- Frame of a small diaphragm air pump in the grip of a pipette controller. It holds the motor and the diaphragm in line.
- Datum: motor shaft's axis and the motor's front face, z = 0; the can lies on +z. Sizes in mm.
- Motor: flat can, 20.1 across and 15.1 over its flats, with a front boss 6.1 in diameter.
- Rod: works along −x at z = −5.5. Its eye sweeps 6.0 round the shaft's axis. Its 6 mm foot goes in from the shaft's side and moves 0.7 to each side of x = −13.
- Diaphragm: 16 across, clamped at x = −13 round a 12 mm working bore, under an 18 mm square plate. Four 1.7 screws on a 14 mm square reach 4.1 past that face.
- Foam pads, 8 × 9, bear on both sides at y = ±9, x = −3, z = 3.7.
- About 2 N of pumping force at 6,000 rpm.
- Make 20,000 a year.

The diaphragm moves only 0.7 mm each way, so an error between shaft and clamping face shifts its whole stroke. One moulding therefore carries both, 13 mm apart. ABS is stiff enough for 2 N.

**Motor end.** A sleeve 9 mm long over the can's front face leaves 0.05 mm round it at the floor and, with the draft, 0.14 mm at the mouth. Four small ribs reach 0.1 mm into the can's outline and are crushed as it is pressed in, which takes up the can's tolerance. The 1.5 mm floor has a 6.2 mm hole for the boss.

**Diaphragm end.** The wall is 4.3 mm thick, so the screws' 4.1 mm find thread all the way in 1.36 mm pilots. Its flat face is the hard seat for the square plate. The 12 mm bore is 1.7 mm deep, with an edge rounded to 0.4 mm where the rubber bends over it. Behind it a 7.8 mm hole lets the rod's 6 mm foot through.

The sleeve lies along the mould's pull; one slide forms the bore and the pilots.

CAD program (FreeCAD, mm):

```python
"""Pump bracket. A sleeve for the motor, and the wall that the diaphragm lies on."""

import math

import FreeCAD as App
import Part
from FreeCAD import Vector

DRAFT = 0.6
MOTOR_D = 20.1
MOTOR_FLATS = 15.1
CRANK_Z = -5.5
ROD_L = 13
PLATE_W = 18
PUMP_SCREW_PITCH = 14
PUMP_BORE = 12
BRACKET_WALL, BRACKET_FLOOR, ROD_HOLE, PUMP_PILOT_D, PUMP_PILOT_L, CRUSH = 4.3, 1.5, 7.8, 1.36, 4.6, 0.1


def drafted_block(x1, x2, width, end, draft=DRAFT):
    """A block from z = 0 to end; its sides lean in by the draft, except the upright one at x1."""
    height = abs(end)
    lean = height * math.tan(math.radians(draft))
    block = Part.makeWedge(
        x1, 0, -width / 2, -width / 2 + lean, x1,
        x2, height, width / 2, width / 2 - lean, x2 - lean,
    )
    return block.rotated(Vector(0, 0, 0), Vector(1, 0, 0), 90 if end > 0 else -90)


def flatted_cone(radius, width, height, draft=DRAFT):
    """A drafted round post with two flats, up from z = 0."""
    lean = height * math.tan(math.radians(draft))
    cone = Part.makeCone(radius, radius - lean, height)
    return cone.common(drafted_block(-15, 15, width, height, draft))


def rib(x, y):
    post = Part.makeCylinder(0.5, 5, Vector(x, y, 0))
    return post.fuse(Part.makeCone(0.5, 0.1, 2, Vector(x, y, 5)))


def pump_hole(radius, depth, y=0, z=0):
    """A hole into the wall's pump side; y and z are from the pump's axis."""
    return Part.makeCylinder(radius, depth, Vector(-ROD_L, y, CRANK_Z + z), Vector(1, 0, 0))


floor, half = -BRACKET_FLOOR, PLATE_W / 2
sleeve = flatted_cone(MOTOR_D / 2 + 1.6, PLATE_W + 0.1, 10.5)
walls = [
    drafted_block(-ROD_L, -ROD_L + BRACKET_WALL, PLATE_W + 0.1, end - floor)
    for end in (CRANK_Z - half, CRANK_Z + half)
]
bracket = sleeve.multiFuse(walls).removeSplitter().translated(Vector(0, 0, floor))
bracket = bracket.cut(flatted_cone(MOTOR_D / 2 + 0.05, MOTOR_FLATS + 0.1, 10, -DRAFT))

# ribs that the motor's can crushes
across_round = MOTOR_D / 2 + 0.5 - CRUSH
across_flats = MOTOR_FLATS / 2 + 0.5 - CRUSH
ribs = [rib(across_round, 0), rib(-across_round, 0), rib(0, across_flats), rib(0, -across_flats)]
bracket = bracket.multiFuse(ribs).removeSplitter()
bracket = bracket.cut(Part.makeCylinder(3.1, 4, Vector(0, 0, -2)))

bracket = bracket.cut(pump_hole(PUMP_BORE / 2, 1.7))
bore_rim = [
    e for e in bracket.Edges
    if isinstance(e.Curve, Part.Circle)
    and abs(e.Curve.Radius - PUMP_BORE / 2) < 1e-4
    and abs(e.Curve.Center.x + ROD_L) < 1e-4
]
bracket = bracket.makeFillet(0.4, bore_rim)

bracket = bracket.cut(pump_hole(ROD_HOLE / 2, BRACKET_WALL + 1))
pitch = PUMP_SCREW_PITCH / 2
for y in (-pitch, pitch):
    for z in (-pitch, pitch):
        bracket = bracket.cut(pump_hole(PUMP_PILOT_D / 2, PUMP_PILOT_L, y, z))

result = bracket
Part.show(result)
```
